- The rear post of a small lift that presses a tool head down on tubes.
- Datum: middle of the post's width, on the base plate's top; its front face is y = 0.
- Stands on the base plate, an 8 mm plate.
- Lift's lower plate: 10 thick, meets the front face from z = 159 to 169, and is also held at its front.
- Lead screw's bearing bracket: 36 wide, on the front face from z = 201 to 239; it takes the screw's thrust, 170 N at most, 28 mm in front of that face.
- Top plate of the lift: rests at z = 393, and pushes back or forward with 130 N at most.
- Home sensor: 24 wide, on the front at z = 381; its lead comes up behind the post.
- Tool head's cable, on the front, right of the middle: a sheet guide with two M3 screws, 29.5 mm out at z = 185 and 231, and a clamp with one, 31 mm out at z = 278.
- Screen arm: joins the left edge, 44 mm from the middle, from z = 300 to 320; 0.8 kg hangs 214 mm further out.
- Indoors; the machine travels often.
- Quantity: 150 a year.

This is a flat post in bending, so a 10 mm plate of 6061-T6 does: 88 x 393 mm, cut by laser, with the edges milled square because base and top plate bear on them.

Two windows 54 wide save mass, and the sensor's lead passes through them. They leave two flanks of 17 x 10. The worst section is the top of the lower window's straight sides, 29 mm below the middle of the lift's lower plate. The lead screw's thrust, 33 mm from the middle of the plate's thickness, bends the post the same way as the top plate's push. With the foot taken as a hinge, (130 N x 229 mm + 170 N x 33 mm) x 135/164 over 567 mm³ is 51 MPa, less than a fifth of the yield strength. As a free cantilever above the lower plate, the top would give about 1.6 mm, and about 3.4 mm when the post also turns at that plate, on its hinged foot; the lift's guide rods stiffen it further.

Two M5 screws hold the foot, and two 4 mm dowels, 40 apart, place it. Between the windows the plate stays full, where lower plate and bearing bracket are screwed on.

The part in FreeCAD (millimetres):

```python
"""Upright, in the machine's frame: the brief's datum lies at (60, 158, 27)."""

import FreeCAD as App
import Part
from FreeCAD import Vector

UP = Vector(0, 0, 1)
DOWN = Vector(0, 0, -1)
RIGHT = Vector(1, 0, 0)
FORWARD = Vector(0, -1, 0)
BACK = Vector(0, 1, 0)
PITCH = {2: 0.4, 2.5: 0.45, 3: 0.5, 4: 0.7, 5: 0.8, 6: 1, 8: 1.25}
TAP_DRILL = {2: 1.6, 2.5: 2.05, 3: 2.5, 4: 3.3, 5: 4.2, 6: 5, 8: 6.8}
CLEARANCE = {2: 2.4, 2.5: 2.9, 3: 3.4, 4: 4.5, 5: 5.5, 6: 6.6, 8: 9}
TIGHT = 0.01  # interference of the seat of a bearing or dowel
DOWEL_LEAD_IN = 0.3  # chamfer at the mouth of a dowel's hole


class Screws:
    """A set of like screws: where their heads bear, which way they point, and the thickness that they clamp."""
    def __init__(self, d, length, seats, way, grip):
        self.d = d
        self.length = length
        self.seats = seats
        self.way = way
        self.grip = grip


class Dowels:
    """A set of like dowels: where they cross the joint, which way they are pressed in, and how deep."""
    def __init__(self, d, length, seats, way, deep):
        self.d = d
        self.length = length
        self.seats = seats
        self.way = way
        self.deep = deep


def grid(xs, ys, zs):
    return [Vector(x, y, z) for x in xs for y in ys for z in zs]


def about(middle, span):
    return middle - span / 2, middle + span / 2


def mid(span):
    return (span[0] + span[1]) / 2


BASE_Z = (19, 27)
BEAM_TOP = 186
CLIP_T = 2
CLIP_REACH = 10
LIFT_X = 60
UPRIGHT_X, UPRIGHT_Y, UPRIGHT_TOP = about(LIFT_X, 88), (158, 168), 420
UPRIGHT_SCREWS = Screws(5, 20, grid(about(LIFT_X, 68), [mid(UPRIGHT_Y)], BASE_Z[:1]), UP, 8)
UPRIGHT_DOWELS = Dowels(4, 16, grid(about(LIFT_X, 40), [mid(UPRIGHT_Y)], BASE_Z[1:]), UP, 8)
FOOT_Z, CROWN_Z = (BEAM_TOP, 196), (UPRIGHT_TOP, 430)
FOOT_TIE_SCREWS = Screws(5, 20, grid(about(LIFT_X, 68), UPRIGHT_Y[1:], [mid(FOOT_Z)]), FORWARD, 10)
CROWN_SCREWS = Screws(5, 20, grid(about(LIFT_X, 60), [mid(UPRIGHT_Y)], CROWN_Z[1:]), DOWN, 10)
THRUST_Z = (228, 266)
THRUST_SCREWS = Screws(5, 20, grid(about(LIFT_X, 20), UPRIGHT_Y[1:], [mid(THRUST_Z)]), FORWARD, 10)
CARRIAGE_X = about(LIFT_X, 68)
LIFT_SENSOR_AT = (LIFT_X, UPRIGHT_Y[0], 408)
SENSOR_SCREWS = Screws(3, 10, grid(about(LIFT_SENSOR_AT[0], 16), [LIFT_SENSOR_AT[1] - 5], LIFT_SENSOR_AT[2:]), BACK, 5)
SHIELD_T = 1
SHIELD_SIDE = CARRIAGE_X[1] + SHIELD_T
LOOP_RISE = 6
LOOP_X = SHIELD_SIDE + LOOP_RISE
UPRIGHT_CLAMP_SCREWS = Screws(3, 8, [Vector(LOOP_X - CLIP_REACH, UPRIGHT_Y[0] - CLIP_T, 305)], BACK, CLIP_T)
LANE_AT = (97.5, UPRIGHT_Y[0], 250)
LANE_SCREWS = Screws(3, 6, grid([LANE_AT[0] - 8], [UPRIGHT_Y[0] - SHIELD_T], (212, 258)), BACK, SHIELD_T)
ARM_Z = (327, 347)
ARM_BRACKET_X = (9, UPRIGHT_X[0])
ARM_BRACKET_SCREWS = Screws(4, 16, grid(ARM_BRACKET_X[:1], [mid(UPRIGHT_Y)], about(mid(ARM_Z), 10)), RIGHT, 7)


def block(x, y, z, r=0):
    """A block between the given limits, its edges along y rounded."""
    solid = Part.makeBox(x[1] - x[0], y[1] - y[0], z[1] - z[0], Vector(x[0], y[0], z[0]))
    if r:
        solid = solid.makeFillet(r, [e for e in solid.Edges if e.BoundBox.YLength > 1])
    return solid


def rounds(d, points, way, length, end_d=None):
    """Cylinders, or cones, that start at the points."""
    if end_d is None:
        return [Part.makeCylinder(d / 2, length, p, way) for p in points]
    return [Part.makeCone(d / 2, end_d / 2, length, p, way) for p in points]


def holes(d, points, way, depth, lead_in=0):
    tools = rounds(d, points, way, depth)
    if lead_in:
        tools += rounds(d + 2 * lead_in, points, way, lead_in, d)
    return tools


def along(points, way, distance):
    return [p + way * distance for p in points]


def clear(screws):
    """Clearance holes."""
    return holes(CLEARANCE[screws.d], screws.seats, screws.way, screws.grip)


def threads(d, points, way, depth):
    """Blind tapped holes, drilled two pitches past the thread."""
    return holes(d, points, way, depth) + holes(TAP_DRILL[d], points, way, depth + 2 * PITCH[d])


def tap(screws, through=0):
    """The tapped holes of a set of screws; through: the thickness, where they go right through."""
    mouths = along(screws.seats, screws.way, screws.grip)
    if through:
        return holes(screws.d, mouths, screws.way, through)
    return threads(screws.d, mouths, screws.way, screws.length - screws.grip + 2 * PITCH[screws.d])


def dowel_seats(dowels):
    """Reamed holes in the piece that holds the dowels."""
    return holes(dowels.d - TIGHT, dowels.seats, dowels.way, dowels.deep + 1, DOWEL_LEAD_IN)


thick = UPRIGHT_Y[1] - UPRIGHT_Y[0]
upright = block(UPRIGHT_X, UPRIGHT_Y, (BASE_Z[1], UPRIGHT_TOP))
cuts = [block(about(LIFT_X, 54), UPRIGHT_Y, z, 10) for z in ((48, 172), (272, 388))]
cuts += clear(FOOT_TIE_SCREWS)
cuts += clear(THRUST_SCREWS)
for screws in (SENSOR_SCREWS, UPRIGHT_CLAMP_SCREWS, LANE_SCREWS):
    cuts += tap(screws, thick)
for screws in (UPRIGHT_SCREWS, CROWN_SCREWS, ARM_BRACKET_SCREWS):
    cuts += tap(screws)
cuts += dowel_seats(UPRIGHT_DOWELS)

result = upright.cut(cuts).removeSplitter()
Part.show(result)
```
